- In a robot joint, this piece closes the reducer's grease room toward the motor and carries the motor shaft's front bearing.
- Datum: the housing's inner face that it rests on, z = 0, with z toward the reducer.
- Housing: 110 H7 bore, with twelve M4 threads on a 102 mm circle.
- Reducer: its 110 mm flange is clamped on the other side by twelve M4 screws that pass through into the housing. Its face is flat outside 87 mm diameter. Inside it is a hollow 62 mm wide and 29 deep.
- Motor windings begin 1.5 mm behind z = 0.
- Shaft: 25 mm, shouldered at z = 0, on a 25 × 37 × 7 ball bearing, with a 25 × 37 × 7 lip seal on the grease side.
- Loads: 200 N from the bearing toward the reducer; 150 N·m peak reducer torque through the clamped faces.
- The shaft must run true to the reducer.
- Yearly need: 4,500.

Bearing, seal and a shoulder between them need about 16 mm of length, but the clamped rim needs far less. So the rim is a 6 mm disc, and a 44 mm hub reaches 10 mm further into the reducer's hollow, where it costs the joint no length. Nothing stands out toward the windings.

The bearing goes in from the motor side and the seal from the other. A 1.5 mm lip between them takes the 200 N.

It is 6061-T6, turned in two chuckings. The rim is 109.99 mm, a g6 fit in the housing's bore, which centres the shaft on the reducer.

Twelve 4.5 mm holes pass the reducer's screws. At 150 N·m each screw's clamp has to hold 150 / 0.051 / 12 = 245 N by friction. Inside the holes, a groove 2 mm wide and 1.15 deep holds a 90 × 1.5 O-ring against the reducer's flange, which keeps the grease off the screws.

The model, in CadQuery:

```python
"""Large adapter plate. Here z runs toward the motor, against the brief's, and the face that rests on the housing lies at z = -8."""

import cadquery as cq

flange_z = -72  # the face that the next link seats on
disc = 6  # the output flange's floor
reducer_d = 110
reducer_l = 40
reducer_r = 51
reducer_screws = 12
plate_t = 6  # adapter plate
oring_d = 90
bearing_d, bearing_w = 37, 7
hub_d = 44  # round the bearings
EDGE = 0.5
CENTRING = 0.01  # off the reducer and both bearing plates, which are H7/g6 in bores of one chucking, as the reducer's maker asks
SKIRT_L = 12
LIP = 1.5  # shoulders behind bearings
ORING_CORD = 1.5
GROOVE_W, GROOVE_H = 2, 1.15  # width and depth of a face groove
SCREW_HOLE_D = 4.5

# the stack of a joint, from the output up
floor_z = flange_z + SKIRT_L
output_z = floor_z + disc
plate_z = output_z + reducer_l
web_z = plate_z + plate_t
front_bearing_z = web_z - bearing_w
seal_z = front_bearing_z - LIP  # the seal's air side

seat, lip, r, nose = bearing_d / 2, bearing_d / 2 - 2, (reducer_d - CENTRING) / 2, seal_z - bearing_w - 0.5

plate = (
    cq.Workplane("XZ")
    .polyline([
        (lip, seal_z), (seat, seal_z), (seat, nose), (hub_d / 2, nose), (hub_d / 2, plate_z), (r, plate_z),
        (r, web_z), (seat, web_z), (seat, front_bearing_z), (lip, front_bearing_z),
    ])
    .close()
    .revolve(360, (0, 0, 0), (0, 1, 0))
    .edges("<Z or >Z")
    .chamfer(EDGE)
    # the rim's edge on the reducer's side
    .edges(cq.selectors.RadiusNthSelector(-1))
    .edges("<Z")
    .chamfer(EDGE)
)

middle = oring_d + ORING_CORD
groove = (
    cq.Workplane("XY", origin=(0, 0, plate_z))
    .circle((middle + GROOVE_W) / 2)
    .circle((middle - GROOVE_W) / 2)
    .extrude(GROOVE_H)
)
screw_holes = (
    cq.Workplane("XY", origin=(0, 0, plate_z))
    .polarArray(reducer_r, 0, 360, reducer_screws)
    .circle(SCREW_HOLE_D / 2)
    .extrude(plate_t)
)

result = plate.cut(groove).cut(screw_holes)
```
